A finger opens a motorcycle's clutch by pushing on the end of a spinning rod, through a 51101 thrust ball bearing (12 x 26 x 9 mm). We need the non-turning piece between finger and bearing. Taking the bearing's rod-side face as datum, a 22 mm collar flange lies against it and turns with the rod, and the finger's rounded nose, 16 mm high, pushes on the axis from the other side with 1,200 N. The bearing's three loose parts must stay together when the finger lets go. It works in oil, in 400 gearboxes a year.

The cup takes the finger's push, centres the standing half of the bearing and keeps its parts together. It is turned from C45, which can be hardened against the finger's rub.

A 2 mm floor lies between finger and bearing. The bearing's standing washer sits in a 26 mm seat, 2.7 mm deep. Beyond that the bore opens to 26.5 mm, so the turning washer runs 0.25 mm clear of the wall.

Just past the datum face is a groove 28 mm across and 1.3 mm wide. A 1.2 mm snap ring in it reaches in to 24 mm: far enough to hold the 26 mm bearing, but clear of the 22 mm flange. The outside is 30 mm, which leaves 1 mm of wall behind the groove. That is enough, because the ring only holds the parts together and never carries the clutch's push.

CAD program (CadQuery, mm):

```python
"""Throw-out cap."""

import cadquery as cq

RING = 1.2
CAP_T = 2

CAP_END, CAP_GROOVE, CAP_RING = 2.4, 28, (0.2, 0.3 + RING)
CAP_BORE, CAP_SEAT = 26.5, (26, -9, -6.3)  # the seat takes a 51101's housing washer, and the ring behind it keeps the bearing's three parts on the collar

cap = (
    cq.Workplane("XY", origin=(0, 0, -9 - CAP_T))
    .circle(30 / 2)
    .extrude(CAP_END + 9 + CAP_T)
    .faces("|Z")
    .edges()
    .chamfer(0.5)
)
for d, start, end in (CAP_SEAT, (CAP_BORE, CAP_SEAT[2], CAP_END), (CAP_GROOVE, *CAP_RING)):
    cap = cap.cut(cq.Workplane("XY", origin=(0, 0, start)).circle(d / 2).extrude(end - start))

result = cap
```
